What keeps a slide-in battery from sliding out again? On this field robot, a small part at the open end of the battery's tray.

Requirements:
- It bears on the pack's end face and presses the pack against a foam pad at the far end, squeezing the pad from 3 to 2 mm.
- The pack is 175 mm wide with edges rounded to 5 mm; its length may vary by 2 mm.
- The tray's flat floor has two M5 threads, 50 mm apart, 19 mm in front of the pack's end face.
- Knurled screws with 16 mm heads go into these threads. No tool may be needed.
- The hull's wall is 37 mm from the end face, and the pack's handle begins 67 mm above the floor.
- It holds a 7.5 kg pack through a 3 g shock toward the opening.

One per machine, 20 a year, inside the closed hull of a machine that works outdoors.

An angle answers this: a foot under the two screws and an upright face against the pack. It is cut from 2.28 mm 5052 sheet, 80 mm wide, with one bend.

The foot is 32 mm long and, in the middle of its travel, ends 5 mm short of the wall. The upright is 28 mm high, enough to bear above the pack's 5 mm rounded edge and far below the handle.

The holes are slots with 5 mm of travel in the sliding direction. The user pushes the stop in until the pad is squeezed, then tightens the screws by hand, so the pack's tolerance doesn't matter. Even at the end of the slot the screw heads stay clear of the bend. If a shock overcomes the hand-tight grip, the slots' ends catch the stop within 5 mm.

At 3 g the pack pushes with 220 N. At the top of the upright that is about 5.7 N m at the bend, or 82 MPa.

The model, in CadQuery:

```python
"""Battery stop, in the middle of its travel. The origin is on the tray's floor under the middle of the pack; the pack's end face is at y = -130, and -y points to the opening."""

import cadquery as cq

T_PANEL = 2.28
CLEAR = {3: 3.4, 4: 4.5, 5: 5.5, 6: 6.6, 8: 9}
SIDES = (-1, 1)
PROFILE = 30
WALL_X = 306
MEMBER_X = (-WALL_X + PROFILE / 2, 55, WALL_X - PROFILE / 2)
BATTERY_AT = ((MEMBER_X[1] + MEMBER_X[2]) / 2, -10)
BATTERY_SIZE = (175, 260, 150)
BATTERY_STOP_Y = -159
BATTERY_STOP_SCREW = 25

BATTERY_END = BATTERY_SIZE[1] / 2

part = (
    cq.Workplane("YZ")
    .moveTo(-162, 0)
    .lineTo(-BATTERY_END - 2 * T_PANEL, 0)
    .tangentArcPoint((-BATTERY_END, 2 * T_PANEL), relative=False)
    .lineTo(-BATTERY_END, 28)
    .lineTo(-BATTERY_END - T_PANEL, 28)
    .lineTo(-BATTERY_END - T_PANEL, 2 * T_PANEL)
    .tangentArcPoint((-BATTERY_END - 2 * T_PANEL, T_PANEL), relative=False)
    .lineTo(-162, T_PANEL)
    .close()
    .extrude(40, both=True)
)

slots = (
    cq.Workplane("XY")
    .pushPoints([(s * BATTERY_STOP_SCREW, BATTERY_STOP_Y - BATTERY_AT[1]) for s in SIDES])
    .slot2D(5 + CLEAR[5], CLEAR[5], 90)
    .extrude(T_PANEL)
)

result = part.cut(slots)
```
